Warm air, at up to 5 bar and near 180 °C, has to leave as a thin ring round a glue tube so that it breaks the glue into a spray, and this cap guides it there. Measured downward from the flat underside of the gun's body, on one axis: the body has an M16 × 1 thread 8 mm deep, from which the air comes; inside hangs a nozzle, 11 mm in diameter down to 3 mm, then narrowing and ending at 11 mm, and from it a 2.5 mm tube goes on to 39 mm, where its tip must stay just visible. Screw heads 17.7 mm from the axis must stay reachable, staff take the cap off for cleaning, and 200 are needed a year.

The spray depends on an even ring at the tip, so thread, seat and bore have to share one axis. That makes it a turned part, in free-cutting brass, which also conducts heat down the long nose and keeps the tube warm.

The bore is 3.2 mm round the 2.5 mm tube: a gap of 0.35 mm and 3.1 mm² of area. Higher up, a 12.5 mm bore leaves 28 mm² round the nozzle, nine times as much, so within the cap the pressure is spent at the tip. A cone joins the two bores just below the nozzle's end. The nose stops at 38 mm and lets the tube stand out by 1 mm.

A 19 mm collar seats on the body and stays well inside the screw heads. Two flats, 17 mm apart, take a spanner. The nose tapers from 7 to 4.8 mm, with 0.8 mm of wall left at its end.

CAD program (CadQuery, mm):

```python
"""Air cap. z points up, and the flat underside of the gun's body lies at z = -SPRAY_H."""

import cadquery as cq

SPRAY_H = 20
TIP_Z = -59

top = 7.5 - SPRAY_H
# (diameter, z)
profile = [(12.5, top), (14.8, top), (16, top - 0.6), (16, 1.6 - SPRAY_H), (14.6, 1.6 - SPRAY_H), (14.6, -SPRAY_H), (19, -SPRAY_H), (19, -31), (14, -35.5),
           (7, -36), (4.8, TIP_Z + 1), (3.2, TIP_Z + 1), (3.2, -33.8), (12.5, -31)]
cap = (
    cq.Workplane("XZ")
    .polyline([(d / 2, z) for d, z in profile])
    .close()
    .revolve(360, (0, 0, 0), (0, 1, 0))
)

# spanner flats
flats = (
    cq.Workplane("XY", origin=(0, 0, -36))
    .pushPoints([(-9.25, 0), (9.25, 0)])
    .rect(1.5, 20)
    .extrude(12)
)

result = cap.cut(flats)
```
